Eight small coil springs preload the rear bearings of a grinding spindle. They need a holder that stands still in the sleeve, keeps them upright and spaces them evenly.

The springs are 5 mm outside, of 0.8 mm wire, 21 mm long when free and about 10 mm when solid. Each gives 5.6 N/mm and should work at 15 mm, which makes 270 N together.

Positions start at a shoulder in the sleeve and run rearward. The sleeve's bore is 55.008 to 55.016 mm, and the shoulder's inner edge is 40 mm across. The springs push on a loose ring, 54.8 mm outside and 42 mm inside, whose near face is at 18 mm. That ring moves a few hundredths as the shaft warms; a knock may drive it further, and the springs must not then go solid.

The holder slides in from the rear over a shaft up to 37 mm across. Bearing oil flows rearward along the sleeve's bore and on through the holder, and must not be dammed. We build 300 spindles a year.

The holder must guide eight springs and let oil through its middle. A C45 ring does both: it is turned, then drilled with eight pockets on a 47 mm circle.

The pockets are 13 mm deep in a 16 mm ring, which leaves a 3 mm floor. With the loose ring's face at 18 mm, each spring works at 18 - 3 = 15 mm. Only 2 mm of it stands out, so it cannot lean. If a knock drives the loose ring forward, it lands on the holder with the springs at 13 mm, still clear of solid.

Pockets of 5.3 mm give the springs 0.3 mm of play. They leave walls of 0.85 mm inside and 1.3 mm outside. Their depths must match, though 0.1 mm of error changes a spring's 34 N by only 0.6 N.

The 40 mm bore continues the shoulder's edge, as a smaller one would dam the oil. It passes the shaft with 1.5 mm a side. At 54.9 mm outside, the ring slides in by hand. Tumbling takes off the burrs.

The part in build123d (millimetres):

```python
"""Spring carrier."""

from build123d import *

EDGE = 0.4
SEAT = 55
CARRIER_D, CARRIER_BORE, CARRIER_L, POCKET_D, POCKET_L = SEAT - 0.1, 40, 16, 5.3, 13
SPRINGS = 8
SPRING_CIRCLE = 47


def half_section(corners):
    """The half section of a turned piece, in the XZ plane."""
    with BuildSketch() as section:
        with BuildLine():
            Polyline([(d / 2, z) for d, z, *_ in corners], close=True)
        make_face()
        for d, z, size in (c for c in corners if len(c) == 3):
            (chamfer if size > 0 else fillet)(section.vertices().sort_by_distance((d / 2, z))[0], abs(size))
    return (Plane.XZ * section.sketch).face()


def ring(outside, bore, start, length, edge=0):
    """The half section of a ring, groove or plain tube."""
    broken = (edge,) if edge else ()
    return half_section([(d, z, *broken) for d, z in ((bore, start), (outside, start), (outside, start + length), (bore, start + length))])


with BuildPart() as carrier:
    revolve(ring(CARRIER_D, CARRIER_BORE, 0, CARRIER_L, EDGE))
    with Locations((0, 0, CARRIER_L)):
        with PolarLocations(SPRING_CIRCLE / 2, SPRINGS):
            Hole(POCKET_D / 2, POCKET_L)

result = carrier.part
```
